Inside a drone's round distribution box, the positive busbar must be held off the metal roof. Datum: the box's axis and the roof's inner face, in mm.

- Busbar: copper ring, 210 outside, 174 inside, 8 thick, 0.8 kg, at up to 101 V. Its far face must lie 20 from the roof, level with neighbouring fuse posts.
- M4 screws, 16 long, hold it at radius 96, at 60, 180 and 300°.
- Its terminal screws, M6 and M8, may poke through toward the roof by up to 2, at radius 96: 5.5° to each side of 30, 90, 150, 210, 270 and 330°, and at 10, 130 and 250°.
- M4 screws come through the roof at radius 78, at 45, 165 and 285°.
- Free room: radius 58 to 136.
- Warm copper, vibration, some damp.
- 40 a year.

The heights leave exactly 12 mm between roof and busbar, so the carrier is a 12 mm ring. It has to insulate, hold threads and stay hard beside warm copper. Phenolic laminate does all three. At 40 a year it is milled from plate without a mould.

The ring is 216 mm outside, 3 mm beyond the copper all round. Its 140 mm bore brings it far enough inward for the roof screws at radius 78, which stay clear of the live ring.

The three busbar threads are blind, 9.5 mm deep, and about 1 mm of laminate is left below the core holes. Their bottoms must be milled flat: the point of an ordinary drill would go 1 mm deeper and leave only 0.1 mm. No live screw can reach the roof. The roof screws' M4 threads go right through. Fifteen pockets, 10 mm wide and 3 mm deep, give the terminal screws' tips room, so the busbar lies flat.

The part in CadQuery (millimetres):

```python
"""Busbar carrier."""

import math
import cadquery as cq

ARM_ANGLES = (30, 90, 150, 210, 270, 330)
PITCH = {3: 0.5, 4: 0.7, 5: 0.8, 6: 1, 8: 1.25}
CARRIER_D, CARRIER_T, CARRIER_BORE, CARRIER_SCREW_R, CARRIER_THREAD, TIP_ROOM = 216, 12, 140, 78, 9.5, (10, 3)
PLUS_R = 96  # terminal circle
FEED_ANGLES, BUS_FIXINGS, CARRIER_SCREWS = (0, 120, 240), (60, 180, 300), (45, 165, 285)
FUSE_SPREAD, FEED_SPREAD = 5.5, 10  # degrees: an arm's two fuse terminals lie so far to either side of its angle, a feed's terminal so far past its own
SIGNS = (-1, 1)


def polar(r, angle):
    return r * math.cos(math.radians(angle)), r * math.sin(math.radians(angle))


def tap(body, spots, m, depth):
    """Blind threads, with the core hole two pitches deeper."""
    return (
        body.pushPoints(spots).hole(m, depth)
        .pushPoints(spots).hole(m - PITCH[m], depth + 2 * PITCH[m])
    )


FUSE_ANGLES = [a + side * FUSE_SPREAD for a in ARM_ANGLES for side in SIGNS]
PLUS_TERMINALS = [polar(PLUS_R, a) for a in FUSE_ANGLES] + [polar(PLUS_R, a + FEED_SPREAD) for a in FEED_ANGLES]
PLUS_FIXINGS = [polar(PLUS_R, a) for a in BUS_FIXINGS]
CARRIER_SPOTS = [polar(CARRIER_SCREW_R, a) for a in CARRIER_SCREWS]

carrier = (
    cq.Workplane("XY")
    .circle(CARRIER_D / 2)
    .circle(CARRIER_BORE / 2)
    .extrude(CARRIER_T)
    .faces(">Z")
    .workplane(origin=(0, 0, CARRIER_T))
    .pushPoints(PLUS_TERMINALS)
    .hole(*TIP_ROOM)  # room for the terminal screws' tips
)
carrier = tap(carrier, PLUS_FIXINGS, 4, CARRIER_THREAD)
carrier = carrier.pushPoints(CARRIER_SPOTS).hole(4, CARRIER_T)  # tapped M4

result = carrier
```
